The operator wants to watch the pouch cell while air is drawn from the chamber. This pane closes the opening in the lid's front. Datum: centre of the opening, on the lid's outer face, which is flat, machined and leans back 24°.

- **Opening:** 162 x 77 mm, corners of 8 mm radius. Keep all of it clear to look through.
- **Seal:** a round silicone cord of 2.5 mm in the lid's face, in a groove 1.9 mm deep that runs on a 172 x 87 mm rectangle. The pane must squeeze it evenly before there is any vacuum.
- **Face:** 340 mm wide and 213 mm high; the lid's wall behind it is about 14 mm thick.
- **Load:** at -95 kPa the air presses the pane inward with 172 x 87 x 0.095 = 1,420 N, up to 150 times an hour.

There is solvent vapour inside and gloved hands outside, so nothing should catch a glove. One a machine, 200 a year.

Vacuum presses the pane onto the lid, so the screws only have to squeeze the cord. Cast acrylic, milled from 10 mm sheet with polished edges, is clear and can be drilled and counterbored in the same set-up. How it stands the solvent vapour is to be tested.

- **Thickness:** as a strip across the 77 mm opening, 10 mm sees 0.75 x 0.095 x 77² / 10² = 4.2 MPa.
- **Outline:** 200 x 115 mm, 19 mm more than the opening all round. The cord runs 14 mm from the edge and the screws 6.5 mm from it. The holes thus lie outside the seal and can't leak.
- **Screws:** fourteen M4, at most 54 mm apart, so the pane lies down evenly on the cord.
- **Holes:** 4.5 mm, which lets the acrylic grow with warmth more than the aluminium does. The counterbores are 5 mm deep and hide the 4 mm heads from gloves. Half the thickness remains under them.
- **Rim:** the pane stands 10 mm proud of the lid, where a sharp outer rim and sharp mouths of the counterbores can catch a glove. The rim therefore has a chamfer of 1 mm all round and the mouths one of 0.3 mm.

The model, in CadQuery:

```python
"""Window."""

import cadquery as cq

CLEAR = {3: 3.4, 4: 4.5, 5: 5.5, 6: 6.6, 8: 9, 10: 11}  # ISO 273
COUNTERBORE = {4: 8, 5: 9.5, 6: 11, 8: 14.5}
WINDOW_W, WINDOW_H, WINDOW_T, WINDOW_R, WINDOW_SINK = 200, 115, 10, 8, 5
WINDOW_EDGE = 6.5
RIM_CHAMFER, MOUTH_CHAMFER = 1, 0.3  # keep gloves from catching
WINDOW_SCREWS = [(x, s * (WINDOW_H / 2 - WINDOW_EDGE)) for s in (-1, 1) for x in (-81, -27, 27, 81)] + [(s * (WINDOW_W / 2 - WINDOW_EDGE), y) for s in (-1, 1) for y in (-38, 0, 38)]

window = (
    cq.Workplane("XY")
    .rect(WINDOW_W, WINDOW_H)
    .extrude(WINDOW_T)
    .edges("|Z")
    .fillet(WINDOW_R)
    .faces(">Z")
    .edges()
    .chamfer(RIM_CHAMFER)
    .faces(">Z")
    .workplane(origin=(0, 0, WINDOW_T))
    .pushPoints(WINDOW_SCREWS)
    .cboreHole(CLEAR[4], COUNTERBORE[4], WINDOW_SINK)
    .faces(">Z")
    .edges(cq.selectors.RadiusNthSelector(0))  # the counterbores' mouths, rounder than the corners
    .chamfer(MOUTH_CHAMFER)
)

result = window
```
